Design the support that holds a ball screw's fixed bearings and motor in line, behind a wall; 20 a year.

Datum: the screw's axis and its bearing shoulder. Behind the shoulder come two 8 x 22 x 7 angular contact bearings (14 mm together, down to 13.5), a lock nut 8 mm long and 13 across flats, then a 19 mm clamping coupling from 24 to 49 mm. Its M2.5 screws, 28 and 45 mm behind the shoulder and 5.8 mm below the axis, are tightened from the side away from the wall. The motor is a NEMA 23: pilot 38.1, M5 holes 47.14 square, shaft 21 mm long.

The wall is 32 mm from the axis. From 31 mm behind the shoulder forward, a slot 38 mm high is cut through it along the axis. On its far side, guide blocks run 47.5 mm above and below the axis. Thrust is 300 N either way.

Bearings and motor pilot must share one axis, or the coupling works itself to death, so I bore both seats in a single milled block of 6061.

The bearing seat is 22 H7. It ends at a lip 3 mm thick with an 18 mm hole, through which the lock nut passes, so the nut can be tightened before the block goes on. The seat is 13.2 mm deep: even the narrowest pair stands 0.3 mm proud, and a cap can always clamp it. Behind the lip a 28 mm bore houses the coupling, with two 5 mm holes for the key.

The wall's slot runs under the front half of the block, so the feet are ears with M5 threads 39.5 mm from the axis. That is solid wall, and the screw heads on the far side clear the guide blocks by 3 mm. Thrust tips the block over its front edge: 300 x 32 / 7.2 / 2 = 0.67 kN per screw. One dowel at the rear sets its place, but the play of the M5 screws in 5.5 mm holes still lets it turn 0.27 degrees about that dowel. So the feet are tightened last, with the ball screw in its far bearing, which brings the block into line.

The model, in CadQuery:

```python
"""X drive block. Origin: on the screw's axis, at its bearing shoulder. z runs forward along the screw, x points down, and the wall lies toward -y."""

import math
import cadquery as cq

SIDES = (-1, 1)
PITCH = {3: 0.5, 5: 0.8}
CORE = {3: 2.5, 5: 4.2}
DOWEL_D = 4
DOWEL_HOLE = 5.5
LEAD_IN = 0.5
BEARING_D, BEARING_W, BEARING_LIP = 22, 7, 18
BLOCK_L = 56
LIP_END = 17
COUPLING_ROOM = 28
EAR_T, EAR_L, EAR_RIM = 14, 16, 7
CAP_HOLES = [(a * 17, b * 7) for a in SIDES for b in SIDES]
COUPLING_L = 25
COUPLING_Z = -49
HUB_L = 8
HUB_SCREWS = [(5.8, z) for z in (HUB_L / 2, COUPLING_L - HUB_L / 2)]
CAP_GAP = 0.8
NEMA23_SIDE, NEMA23_HOLES, NEMA23_PILOT, NEMA23_SCREW = 56.4, 47.14, 38.1, 5
PILOT_DEPTH = 2.5
TRAVERSE_EAR = 39.5
HEIGHT = 32
FEET = [(s * TRAVERSE_EAR, -8) for s in SIDES]
PIN = (0, -44)


def tapped(body, m, depth):
    """A blind thread has its tap drill three pitches deeper."""
    return body.cboreHole(CORE[m], m, depth, depth + 3 * PITCH[m])


half = math.ceil(NEMA23_SIDE / 2)

# each workplane faces out of the block
cap_face = cq.Workplane("XY", origin=(0, 0, -CAP_GAP))
motor_face = cq.Workplane("YX", origin=(0, 0, -BLOCK_L))
wall_face = cq.Workplane("XZ", origin=(0, -HEIGHT, 0))
key_face = cq.Workplane("ZX", origin=(0, half, 0))

block = cq.Workplane("XY", origin=(0, -HEIGHT, -BLOCK_L)).box(
    2 * half, HEIGHT + half, BLOCK_L - CAP_GAP, centered=(True, False, False)
)
ears = cq.Workplane("XY", origin=(0, -HEIGHT, -EAR_L)).box(
    2 * (TRAVERSE_EAR + EAR_RIM), EAR_T, EAR_L - CAP_GAP, centered=(True, False, False)
)

# motor pilot, coupling room, bearing lip and bearing seat, with their lead-ins
pilot_r = (NEMA23_PILOT + 0.1) / 2
bore = (
    cq.Workplane("XZ")
    .polyline(
        [
            (0, -BLOCK_L),
            (pilot_r + LEAD_IN, -BLOCK_L),
            (pilot_r, -BLOCK_L + LEAD_IN),
            (pilot_r, -BLOCK_L + PILOT_DEPTH),
            (COUPLING_ROOM / 2, -BLOCK_L + PILOT_DEPTH),
            (COUPLING_ROOM / 2, -LIP_END),
            (BEARING_LIP / 2, -LIP_END),
            (BEARING_LIP / 2, -2 * BEARING_W),
            (BEARING_D / 2, -2 * BEARING_W),
            (BEARING_D / 2, -CAP_GAP - LEAD_IN),
            (BEARING_D / 2 + LEAD_IN, -CAP_GAP),
            (0, -CAP_GAP),
        ]
    )
    .close()
    .revolve(360, (0, 0, 0), (0, 1, 0))
)
block = block.union(ears).cut(bore)

# the key's way to the coupling's screws
block = (
    block.copyWorkplane(key_face)
    .pushPoints([(COUPLING_Z + z, x) for x, z in HUB_SCREWS])
    .hole(5, half - 5)
)

block = tapped(block.copyWorkplane(cap_face).pushPoints(CAP_HOLES), 3, 8)
block = tapped(
    block.copyWorkplane(motor_face).rarray(NEMA23_HOLES, NEMA23_HOLES, 2, 2),
    NEMA23_SCREW,
    9,
)

# threads through the ears, and a blind, reamed H7 hole for half a dowel
block = block.copyWorkplane(wall_face).pushPoints(FEET).hole(5, EAR_T)
block = block.copyWorkplane(wall_face).pushPoints([PIN]).hole(DOWEL_D, DOWEL_HOLE)

result = block
```
